Design the carrier that hangs a small gearmotor under the spindle of our wafer stage, beneath the table and in room air. The motor turns the stage at 20 rpm with 0.8 N m, or 2 N m stalled, and weighs 0.24 kg.

Zero is the lower face of the bearing cap, 62 mm across. Four M4 × 20 screws go up through it from below, on a 52 mm circle at 45°; they need 10 mm in the housing behind the 4 mm cap. The spindle's 6 mm end reaches down to −21.5 mm. The motor is 36 mm across, with a pilot 17.9 mm in diameter, two M3 threads 6 mm deep at radius 14, and a 6 mm shaft whose tip is 18 mm from its face. The tips must stay 0.5 mm apart.

A coupling, 16 mm across and 18 mm long, joins them, centred at −22 mm. Its two M4 set screws, 9 mm apart in one line, are tightened after assembly. We need 40 a year.

The two shafts settle the height: 21.5 + 0.5 + 18 = 40 mm from cap to motor. Between them I put a cup, turned from aluminium bar and anodised, with a flange at the top and the motor under its floor.

Screw heads set the wall from both sides. Inside, the motor's M3 heads reach out to 16.75 mm, so the cup is bored 36 mm. Outside, the heads of the M4 screws come in to 22.5 mm, so the body is 43 mm across and clears them by 1 mm. That leaves a wall of 3.5 mm, ample for 2 N m.

The flange is 62 mm across and 6 mm thick, which gives the M4 × 20 screws their 10 mm in the housing. The floor is 8 mm, so M3 × 12 screws have 4 mm in the motor, and its 18 mm bore centres the pilot.

One 18 mm window in the side, 22 mm below the top, lets a key reach both of the coupling's set screws.

The part in build123d (millimetres):

```python
"""Motor lantern. The lower face of the bearing cap, zero in the brief, lies at z = -60 here; z points up."""

from math import cos, radians, sin
from build123d import *

PLATE_T = 8
MOTOR_SCREW_R = 14
HOUSING_LOW = -56
LANTERN_LOW = -100
LANTERN_CIRCLE = 52
CLEAR = {2: 2.4, 3: 3.4, 4: 4.5, 5: 5.5, 6: 6.6, 8: 9}
X, Y, Z = Vector(1, 0, 0), Vector(0, 1, 0), Vector(0, 0, 1)
MIDDLE = [(0, 0)]
CUT = Mode.SUBTRACT


def at(point, way=Z, across=None):
    """The place at point whose z looks along way."""
    return Plane(origin=point, z_dir=way, x_dir=across).location


def polar(r, angle):
    return r * cos(radians(angle)), r * sin(radians(angle))


def circle_of(r, count, start=0):
    return [polar(r, start + 360 * k / count) for k in range(count)]


def radial(angle, r, z):
    """A place on a radius, looking outward, with its y up."""
    return Rot(0, 0, angle) * at((r, 0, z), X, Y)


def rod(d, z0, z1, points=MIDDLE, on=Plane.XY, mode=Mode.ADD):
    with BuildSketch(on.offset(z0)) as sketch:
        with Locations(*points):
            Circle(d / 2)
    extrude(sketch.sketch, z1 - z0, dir=on.z_dir, mode=mode)


def bore(d, z0, z1, points=MIDDLE, on=Plane.XY):
    rod(d, z0, z1, points, on, CUT)


def cross_hole(d, z, r0, r1, angle=0):
    bore(d, r0, r1, on=Plane(radial(angle, 0, z)))


MOTOR_SCREWS = circle_of(MOTOR_SCREW_R, 2, 90)
LANTERN_SCREWS = circle_of(LANTERN_CIRCLE / 2, 4, 45)

top = HOUSING_LOW - 4
with BuildPart() as part:
    rod(62, top - 6, top)
    rod(43, LANTERN_LOW, top - 6)
    bore(36, LANTERN_LOW + PLATE_T, top)
    bore(18, LANTERN_LOW, top)
    cross_hole(18, LANTERN_LOW + 18, 0, 30)
    bore(CLEAR[4], top - 6, top, LANTERN_SCREWS)
    bore(CLEAR[3], LANTERN_LOW, LANTERN_LOW + PLATE_T, MOTOR_SCREWS)

result = part.part
```
